A robot's wrist turns on two ball bearings round a fixed hollow post. This piece closes the post's top and clamps the bearings' inner rings. Datum: the upper inner ring's top face and the post's axis.
- Inner ring: 25 mm bore, land up to 28.8 mm diameter; the outer ring turns
- Post: 24.99 mm diameter, ending 9.7 mm above the datum, with a 13 mm bore for cables
- In its end, on a 19 mm circle: four M3 threads at 45°, 135°, 225° and 315°, and a 3 mm dowel at 180° standing 5 mm proud
- A cable spool sits 15 mm above the datum, held by two M2 screws on the same circle at ±90°
- The wrist's floor turns round it in a 34 mm hole
- 200 a year

The cap is a cup that slips over the post. Its skirt is 10 mm deep and the post stands only 9.7 mm above the ring, so 0.3 mm of air stays under the roof and the screws' whole pull goes into the bearing ring. At 28.5 mm outside the skirt stays on the inner ring's land and clears the turning floor by 2.75 mm.

The roof is 5 mm thick. That brings its top to the spool's seat and gives the M2 threads enough length. A 13 mm bore continues the cable way, four 3.4 mm holes take the M3 screws, and a 3.2 mm hole takes the dowel, so the M2 threads always stand at the same angle. The spool itself fits on them two ways, half a turn apart: its cable slot goes on the side away from the dowel. The dowel's hole is drilled, because a reamed 3 mm hole would be too tight: the skirt leaves the cap only 0.015 mm each way on the post, and a drill jig places a hole to about 0.05 mm, so some caps wouldn't go on. At 3.2 mm the dowel has 0.1 mm of room each way; the cap can then turn by about 0.6° each way, which does the cables no harm. I turn it from 6061 bar, drill it in a jig and anodise it.

The model, in CadQuery:

```python
"""Post cap."""

import math
import cadquery as cq


def polar(r, angle):
    return r * math.cos(math.radians(angle)), r * math.sin(math.radians(angle))


def bolt_circle(d, count, start=0, about=(0, 0)):
    return [(about[0] + x, about[1] + y) for x, y in (polar(d / 2, start + 360 * k / count) for k in range(count))]


CLEARANCE = {2: 2.4, 3: 3.4, 4: 4.5, 5: 5.5, 6: 6.6, 8: 9}
LEAD_IN = 0.5
RECESS = 2
LINK_T = 33
LINK_GAP = 4
LINK_RISE = LINK_T + LINK_GAP
JOINT_BEARING = (25, 37, 7)
RING_D = 28.5
PIVOT_TOP = 49
PIVOT_BORE = 13
CAP_T = 5
PIVOT_HOLES = bolt_circle(19, 4, 45)
PIVOT_DOWEL = (-9.5, 0)
DOWEL_HOLE_D = 3.2  # free on the 3 mm dowel, which only clocks the cap: the skirt centres it
SPOOL_SCREWS = bolt_circle(19, 2, 90)


def post_cap():
    """Goes over a joint post and its dowel, and preloads its bearings; heights count from 2 mm below the datum, so the upper inner ring's top face is at z = 2."""
    bore, seat_z = JOINT_BEARING[0] + 0.02, PIVOT_TOP - LINK_RISE
    return (
        cq.Workplane("XY", origin=(0, 0, RECESS))
        .circle(RING_D / 2)
        .circle(PIVOT_BORE / 2)
        .extrude(seat_z + CAP_T - RECESS)
        .faces(">Z").edges().chamfer(LEAD_IN)
        .faces("<Z").workplane()
        .circle(bore / 2)
        .cutBlind(-(seat_z - RECESS))
        .faces("<Z").edges(cq.selectors.RadiusNthSelector(0)).chamfer(0.3)
        .faces(">Z").workplane(origin=(0, 0, 0))
        .pushPoints(PIVOT_HOLES).hole(CLEARANCE[3])
        .pushPoints([PIVOT_DOWEL]).hole(DOWEL_HOLE_D)
        .pushPoints(SPOOL_SCREWS).hole(2)
    )


result = post_cap()
```
